Stem seal for a ball valve: two of these sit one above the other in each stuffing box, so we need 1,000 a year. The stem is Ø22 and turns 135° back and forth; the box is Ø32.

The base ring underneath offers a 90° ridge, centred on Ø27. Take as zero, in mm, the height at which its flanks would reach Ø22 and Ø32; its crest is then at 2.25. The two seals stand at a pitch of 4, so the second starts at 4 and the top ring at 8. The top ring has a 90° groove on the same Ø27, with its root at 10.5.

Disc springs press the stack down with 2,600 N and follow as it wears. The liquid comes from below at 16 bar, 24 in the shell test: water, oils or mild chemicals between −10 and 130 °C. The seal runs without grease, and its friction adds to the drive's torque.

A dry seal at 130 °C, in contact with chemicals and turning with little friction, points to PTFE. It doesn't melt into a mould as ordinary plastics do, so the rings are turned from tube.

The section is a V with its lips pointing down, toward the pressure, which then opens them against stem and box. The springs give 2,600 / (π/4 × (32² − 22²)) = 6.1 MPa. The ridge below turns part of that into sideways force on the lips. For this the flanks must meet first, so the ridge on top of this ring is cut off 0.25 short of the next groove's root.

The lips measure Ø21.92 and Ø32.08, a slight squeeze that seals before any pressure arrives. The heel is Ø22.1 and Ø31.9 and starts clear, so in a new, cool ring mainly the lips rub. They end in lands 0.3 wide, because a feather edge would tear.

The heel won't stay clear when hot. From 20 to 130 °C PTFE grows by about 1.3%, which would take Ø31.9 to Ø32.3, while the steel box stays under Ø32.1. Pressed at 6.1 MPa, the hot ring also creeps inward to the stem. The drive's torque must therefore allow for friction over the ring's whole height, not at the lips alone.

The part in CadQuery (millimetres):

```python
"""Packing ring."""

import cadquery as cq

STEM_D = 22
PACKING_D = 32
PACKING_H = 4
PACKING_LAND, PACKING_PLAY, LIP_TIGHT = 0.25, 0.1, 0.08
VEE_D, VEE_H = (PACKING_D + STEM_D) / 2, (PACKING_D - STEM_D) / 4


def turned(*corners):
    """A round piece, from the corners of half its section as (diameter, height)."""
    return (
        cq.Workplane("XZ")
        .polyline([(d / 2, z) for d, z in corners])
        .close()
        .revolve(360, (0, 0, 0), (0, 1, 0))
    )


groove = True
ridge = True

heel = [(PACKING_D - PACKING_PLAY, PACKING_H + ridge * PACKING_PLAY / 2), (STEM_D + PACKING_PLAY, PACKING_H + ridge * PACKING_PLAY / 2)]
play, underside = (-LIP_TIGHT if groove and ridge else PACKING_PLAY), (PACKING_LAND if groove else 0)
crest = [(VEE_D + side * 2 * PACKING_LAND, PACKING_H + VEE_H - PACKING_LAND) for side in (-1, 1)]

ring = turned((STEM_D + play, underside), (PACKING_D - play, underside), *heel)
if ridge:
    ring = ring.union(turned(*heel, *crest))
if groove:
    ring = ring.cut(turned((STEM_D, 0), (PACKING_D, 0), (VEE_D, VEE_H)))

result = ring
```
